Each of three micro servos in a light aircraft is held to 3 mm twin-wall plastic sheet by one nylon cable tie, 2.5 x 1 mm, that can pull 80 N. The tie goes round the servo, 22.8 mm long, and through two slits in the sheet 23.8 mm apart, centre to centre. The sheet's skins are only 0.2 mm thick over flutes at 3.25 mm pitch, which run across the tie. This part keeps the tie from cutting into the far side. The servo's arm swings through an opening in the sheet that begins 15.5 mm to one side of the tie's middle line and must stay free. Yearly need: three.

On its own, the tie would press on the sheet between the two 2.2 mm wide slits, 21.6 x 2.5 mm, or 54 mm². With both legs at 80 N that is 3.0 MPa on average on a 0.2 mm skin. A plate of 36 x 15 mm brings the average down to about 0.3 MPa.

The 36 mm side lies along the tie and bridges eleven flutes. It leaves 5 mm of plate beyond each slot. The 15 mm width stays 8 mm short of the arm's opening.

The material is 1 mm PVC sheet, stiff enough to spread the pull and only about 0.7 g a piece. It is milled, because PVC gives off acid fumes under a laser. Two slots, 5 x 2.2 mm and 23.8 mm apart, line up with the slits in the sheet, so the tie itself holds the plate in place.

CAD program (CadQuery, mm):

```python
"""Doubler."""

import cadquery as cq

SLIT = 2.2
SERVO_LENGTH = 22.8
DOUBLER_LENGTH, DOUBLER_WIDTH, DOUBLER_T = 36, 15, 1
TIE_T = 1
TIE_SLOT = 5
TIE_PITCH = SERVO_LENGTH + TIE_T


result = (
    cq.Workplane("XY")
    .box(DOUBLER_LENGTH, DOUBLER_WIDTH, DOUBLER_T, centered=(True, True, False))
    .edges("|Z")
    .fillet(1)
    .faces(">Z")
    .workplane(origin=(0, 0, DOUBLER_T))
    .rarray(TIE_PITCH, 1, 2, 1)
    .slot2D(TIE_SLOT, SLIT, 90)
    .cutThruAll()
)
```
